Four power transistors on a servo's open controller board need cooling in still indoor air.
- They are 5 × 6 mm and 1 mm high, centred at x ±2.9, y ±4 mm. Each loses 0.3 W at 5 A, and two conduct at a time.
- A soft thermal pad, 11 × 15 mm and 1.25 mm thick when free, lies on them.
- Two M2 screws come up through the board at x ±8, y 0. Spacers hold the cooler 2 mm above the board, and the screws reach 2.4 mm past them.
- Room: a terminal begins at x −13.8, and the motor and other parts at y ±9.5. Above, it is open.
- 3,000 a year. Students will touch it.

Only 0.6 W has to go, but without a fan, so surface matters more than metal. Four fins stand on a flat base, in a block 24 × 16 × 12.7 mm. Their sides give 8 × 10.3 × 24, about 2,000 mm². At 10 W/m²K the sink then runs some 30 K above the room at 5 A, which can be touched.

The section is constant along its length, so it is an extruded 6063 profile, sawn to 24 mm. The fins taper from 1.5 to 1 mm, which suits the extrusion die. Black anodising helps it to radiate.

The base is 2.4 mm thick, exactly what the screws reach, and has two M2 threads 16 mm apart. They are off the sink's middle, because the block extends 13.3 mm toward the terminal and 10.7 mm the other way. The flat underside, 2 mm above the board, squeezes the pad from 1.25 to 1 mm on the transistors.

CAD program (CadQuery, mm):

```python
"""Heat sink."""

import cadquery as cq

M2 = 2
SINK_L = 24
SINK_W = 16
SINK_H = 12.7
SINK_BASE = 2.4
SINK_FINS = 4
FIN_ROOT, FIN_TIP = 1.5, 1
SINK_SCREWS_X = (-6.7, 9.3)  # from the sink's middle


def sink_section():
    """The extruded outline as (y, z) points: tapered fins on a flat base."""
    pitch, points = (SINK_W - FIN_ROOT) / (SINK_FINS - 1), []
    for k in range(SINK_FINS):
        y = (k - (SINK_FINS - 1) / 2) * pitch
        fin = [(y - FIN_ROOT / 2 - 0.4, SINK_BASE), (y - FIN_ROOT / 2, SINK_BASE + 0.4), (y - FIN_TIP / 2, SINK_H - 0.25), (y - FIN_TIP / 2 + 0.25, SINK_H)]
        points += fin + [(2 * y - u, z) for u, z in reversed(fin)]
    return [(-SINK_W / 2, 0), *points[1:-1], (SINK_W / 2, 0)]


sink = (
    cq.Workplane("YZ")
    .polyline(sink_section())
    .close()
    .extrude(SINK_L / 2, both=True)
    .faces("<Z")
    .workplane(origin=(0, 0, 0))
    .pushPoints([(x, 0) for x in SINK_SCREWS_X])
    .cskHole(M2, M2 + 2 * 0.2, 90)
)

result = sink
```
